Until a motor is wired, dirt must stay out of its two plug sockets and their threads need protection. Each socket is a round barrel that stands 18.8 mm out from a shoulder. It has an M23 × 1 external thread, a nose 21.4 mm across and contacts that stay inside the nose. The two barrels can lie parallel with their axes 32 mm apart, and both covers must fit at once. The installer removes them by hand, perhaps with gloves on, and throws them away. They face dust, damp and rough handling in transit. That makes 24,000 a year.

A threaded cap would take time to screw on and off. This one is plain and soft: TPE with a smooth 22.5 mm bore, 0.25 mm tight a side on the thread's crests, pushed on and pulled off.

The cavity is 18.8 mm deep, the same as the barrel, so the whole thread is covered. The mouth is flared over 0.8 mm to find the nose. Walls of about 1.5 mm stretch easily.

The closed end has a rim 27.6 mm across and 3.6 mm long, about 1 mm proud of the body, for gloved fingers to pull on. Two rims side by side at 32 mm still leave 4.4 mm between them. The mould parts round that rim at its widest, about 0.4 mm past the step, where the rounded edge ends. A shallow 3 mm dimple marks the end face.

CAD program (FreeCAD, mm):

```python
"""Connector cap."""

import math

import FreeCAD as App
import Part
from FreeCAD import Vector

BARREL_THREAD = (23, 1, -26.5, -36)  # M23 x 1; its two ends, counted from a point 23.7 behind the shoulder, aren't used here
CAP_GRIP = 0.25  # a side
BARREL_CAP = (25.6, 20.6, 27.6, 3.6)  # across, long, rim across, rim long
CAP_DIMPLE = (9.5, 3, 0.4)  # on its face: from the middle, across, deep


def outline(points):
    """A closed outline of (radius, z), to be revolved; a third number rounds that corner."""
    corners = [Vector(p[0], 0, p[1]) for p in points]
    bends = []  # the points each corner passes through: one if sharp, three if round
    for i, (x, z, *radius) in enumerate(points):
        corner = corners[i]
        if not radius:
            bends.append([corner])
            continue
        r = radius[0]
        back = (corners[i - 1] - corner).normalize()
        ahead = (corners[(i + 1) % len(corners)] - corner).normalize()
        half = back.getAngle(ahead) / 2
        start = corner + back * (r / math.tan(half))
        middle = corner + (back + ahead).normalize() * (r / math.sin(half) - r)
        end = corner + ahead * (r / math.tan(half))
        bends.append([start, middle, end])
    edges = []
    for bend, following in zip(bends, bends[1:] + bends[:1]):
        if len(bend) == 3:
            edges.append(Part.Arc(*bend).toShape())
        edges.append(Part.LineSegment(bend[-1], following[0]).toShape())
    return Part.Face(Part.Wire(edges))


d, length, rim_d, rim_l = BARREL_CAP
grip = BARREL_THREAD[0] / 2 - CAP_GRIP
cap = outline([(grip + 0.55, 0), (d / 2 - 0.15, 0), (d / 2 + 0.05, length - rim_l), (rim_d / 2, length - rim_l, 0.4), (rim_d / 2 - 0.1, length, 0.5), (0, length),
               (0, length - 1.8), (grip, length - 1.8, 0.8), (grip, 0.8)]).revolve(Vector(0, 0, 0), Vector(0, 0, 1), 360)
dimple = Part.makeCone(CAP_DIMPLE[1] / 2 - CAP_DIMPLE[2], CAP_DIMPLE[1] / 2, CAP_DIMPLE[2], Vector(-CAP_DIMPLE[0], 0, length - CAP_DIMPLE[2]))
cap = cap.cut(dimple)

result = cap
Part.show(result)
```
